The operator of a sheet lifter grips and releases the load with a slide valve mounted inside the U-shaped handle. This part holds the valve on one leg of the handle, a 28.6 mm steel tube. The valve's axis runs parallel to the leg, 116.3 mm from its centre.

The valve has a 1/2 inch pipe nipple, 20.96 mm over its thread, with a shoulder on one side; a lock nut, 27 mm across flats and 5 mm thick, clamps from the other. A filter then screws onto the same nipple and needs 13 mm of it, out of 24.4 mm in all. Working the valve takes 30 N along its axis, but someone will also pull on it with 250 N. 200 are needed a year.

A flat plate set square across the leg holds a parallel valve with no bends, so it is laser-cut from 6.35 mm S235. That thickness plus the nut leaves the filter its 13 mm of thread.

The outline is a slot shape, 42 mm wide, with a hole centred in each round end. A 250 N pull on the valve bends the plate over about 102 mm from the tube's surface: 250 x 102 / 282 mm³ = 90 MPa, safe for S235. The normal 30 N gives 11 MPa.

The nipple's hole is 21.6 mm, and the 42 mm width seats the nut fully, as it measures 31 mm over its corners. The other hole is 29 mm, 0.2 mm clear of the tube all round. The plate thus encloses the leg and can be welded right round it, instead of hanging on a short seam at one side.

CAD program (CadQuery, mm):

```python
"""Valve bracket."""

import cadquery as cq

R12 = (20.955, 1.814)
WELD_GAP = 0.2
SIDE_T = 9.53
INSIDE = 176.5
OUTSIDE = INSIDE + SIDE_T
HANDLE_D = 28.575
LUG_T = 7.94
HANDLE_X = OUTSIDE + LUG_T + HANDLE_D / 2
TAB_T = 6.35
TAB_W = 42
VALVE_AXIS_X = 92

span = HANDLE_X - VALVE_AXIS_X
bracket = (
    cq.Workplane("XY")
    .moveTo(span / 2, 0)
    .slot2D(span + TAB_W, TAB_W)
    .moveTo(0, 0)
    .circle(R12[0] / 2 + 0.3)
    .moveTo(span, 0)
    .circle(HANDLE_D / 2 + WELD_GAP)
    .extrude(TAB_T)
)

result = bracket
```
